- Closes the rear of a robot arm joint, together with a thin cover disc that is bonded into it.
- Datum: the housing's end face.
- Housing: 120 outside, bore 113 for a depth of 10.5. Three radial M3 threads, evenly spaced, lie 3.6 below the face.
- Disc: 94 across, 1.5 thick, flush with the ring's outer face.
- Electronics: keep a bore of 106 free up to the face, and 2 beyond it.
- The ring may rise at most 7 above the face.
- Must keep out dust and splashes, show no screw heads on its face, and come off for service without marking the housing.
- 600 a year, indoors.

Everything here is round, so the ring is turned from 6061, with one small milled notch.

A spigot 112.84 mm across and 10 deep centres it in the bore. Its wall is 2.9 mm, which leaves 107 mm inside for the electronics. Two grooves share its length. The inner one takes a 1.5 mm O-ring and leaves it 1.3 mm of room, a squeeze of 13%. The outer one takes the tips of three M3 set screws. Their holes lie outside the O-ring, so they do not break the seal, and a groove lets the ring be turned to any angle. The O-ring crosses these holes on its way in, so their edges in the bore must be rounded and the O-ring greased, or it may be cut.

The rim is 6 mm high with a 5 mm rounded edge. The disc drops into a seat 94.5 mm across and 1.5 deep, on a ledge 2.3 mm wide for the adhesive.

The O-ring grips when the cap is pulled, so a notch 12 mm long and 1.2 deep under the rim takes a blade. This levers on the housing's end face, so it must be a plastic one: steel would mark the housing.

CAD program (CadQuery, mm):

```python
"""Large cap ring."""

import cadquery as cq

CAP_T = 1.5
CAP_SPIGOT = 10
BARREL, RING, CAP, CAP_SEAT = 120, 6, 94, 113


def band(inner, outer, z0, z1):
    return cq.Workplane("XY", origin=(0, 0, z0)).circle(outer / 2).circle(inner / 2).extrude(z1 - z0)


CAP_LEDGE, CAP_PLAY = 2.3, 0.25


def cap_ring_outline():
    """z = 0 is the housing's end."""
    r, spigot, seat, lip = BARREL / 2, CAP_SEAT / 2 - 0.08, CAP / 2 + CAP_PLAY, RING - CAP_T - 2
    rounding = RING - 1
    return (
        cq.Workplane("XZ")
        .moveTo(spigot - 2.9, -CAP_SPIGOT)
        .lineTo(spigot - 0.5, -CAP_SPIGOT)
        .lineTo(spigot, -CAP_SPIGOT + 0.5)
        .lineTo(spigot, 0)
        .lineTo(r, 0)
        .lineTo(r, RING - rounding)
        .tangentArcPoint((-rounding, rounding))
        .lineTo(seat + 0.3, RING)
        .lineTo(seat, RING - 0.3)
        .lineTo(seat, RING - CAP_T)
        .lineTo(seat - CAP_LEDGE, RING - CAP_T)
        .lineTo(seat - CAP_LEDGE, lip)
        .lineTo(spigot - 2.9, lip)
        .close()
    )


def cap_grooves():
    """For the O-ring, squeezed 13%, and for the set screws, whose holes lie outside it: root diameter, from, to."""
    return [(CAP_SEAT - 2.6, -8.6, -6.6), (CAP_SEAT - 2.2, -5.3, -1.9)]


PRY_NOTCH = (12, 6, 1.2)  # for a blade, under the rim
pry_notch_x = CAP_SEAT / 2 + 0.2 + PRY_NOTCH[1] / 2

ring = cap_ring_outline().revolve(360, (0, 0, 0), (0, 1, 0))
for root, z0, z1 in cap_grooves():
    ring = ring.cut(band(root, CAP_SEAT, z0, z1))

notch = cq.Workplane("XY").center(pry_notch_x, 0).slot2D(PRY_NOTCH[0], PRY_NOTCH[1], 90).extrude(PRY_NOTCH[2])

result = ring.cut(notch)
```
